- Purpose: a mounting seat for an emergency stop station on the rear post of a cutting machine.
- Post: a box tube 100 mm wide with rounded corners. The flat of its rear face is 70 mm wide. The seat's middle is 650 mm above the floor, on the post's middle line. The post's wall is not to be drilled.
- Station: a case with a base 68 x 68 mm. Two M4 screws hold it, at opposite corners (upper right and lower left, as one faces the seat), 25 mm to each side of the middle and 25 mm above or below it. They stick out 7 mm from its base.
- The button is struck by hand, straight towards the post.
- Spray and garnet dust reach it.
- 60 a year, one on each machine.

The station needs threads on a post that may not be drilled, so the seat must hold the whole length of its screws. I laser-cut it from 8 mm S235 plate, weld it to the post and paint it with the frame.

The screws stick out 7 mm. In 8 mm of plate all of that is engaged, and their tips stop 1 mm short of the post. In a 6 mm plate they would strike the wall before the case was tight.

At 68 x 68 mm the pad follows the case, so no ledge gathers garnet, and it fits on the post's 70 mm flat. Its corners are rounded 5 mm.

The two M4 threads go right through. They are tapped before welding, while the tap can still run out behind the plate. On the post its lead would strike the wall, and leave the last threads shallow where the screws need them. Set screws M4 x 6, flush with the pad's face, keep spatter and paint out of the threads until the frame is painted. A blow on the button presses the pad flat against the post and does not load the threads.

The model, in build123d:

```python
"""Station pad, drawn lying flat. The origin is the middle of the face that takes the case; z points away from the post, y up the post, and x to the right as one faces the seat."""

from build123d import *

X, Y, Z = Vector(1, 0, 0), Vector(0, 1, 0), Vector(0, 0, 1)
STATION_W = 68
STATION_PAD_T = 8
STATION_SCREWS = [(-25, -25), (25, 25)]


def boss(d, length, spots, along, mode=Mode.ADD):
    with Locations(*[Plane(spot, z_dir=along) for spot in spots]):
        Cylinder(d / 2, length, align=(Align.CENTER, Align.CENTER, Align.MIN), mode=mode)


def drill(d, depth, spots, along):
    boss(d, depth, spots, along, Mode.SUBTRACT)


def outline(points):
    """A polygon of (u, v) or (u, v, corner radius)."""
    area = sum(a[0] * b[1] - b[0] * a[1] for a, b in zip(points, [*points[1:], points[0]]))
    with BuildSketch() as sketch:
        Polygon(*[p[:2] for p in (points if area > 0 else points[::-1])], align=None)
        for radius in sorted({p[2] for p in points if len(p) > 2 and p[2]}):
            corners = [Vector(p[:2]) for p in points if len(p) > 2 and p[2] == radius]
            fillet([v for v in sketch.vertices() if any((Vector(v) - c).length < 1e-4 for c in corners)], radius)
    return sketch.sketch


def prism(section, along, start, end, mode=Mode.ADD):
    """Extrudes a sketch or a polygon: (y, z) along X, (x, z) along Y, (x, y) along Z."""
    plane = Plane.YZ if along == X else Plane.XZ if along == Y else Plane.XY
    section = outline(section) if isinstance(section, list) else section
    extrude(Pos(along * start) * (plane * section), end - start, dir=along, mode=mode)


def rectangle(w, h, radius=0, u=0, v=0):
    return [(u + a * w / 2, v + b * h / 2, radius) for a, b in ((-1, -1), (1, -1), (1, 1), (-1, 1))]


with BuildPart() as part:
    prism(rectangle(STATION_W, STATION_W, 5), Z, -STATION_PAD_T, 0)
    drill(4, STATION_PAD_T, [(u, v, 0) for u, v in STATION_SCREWS], -Z)

result = part.part
```
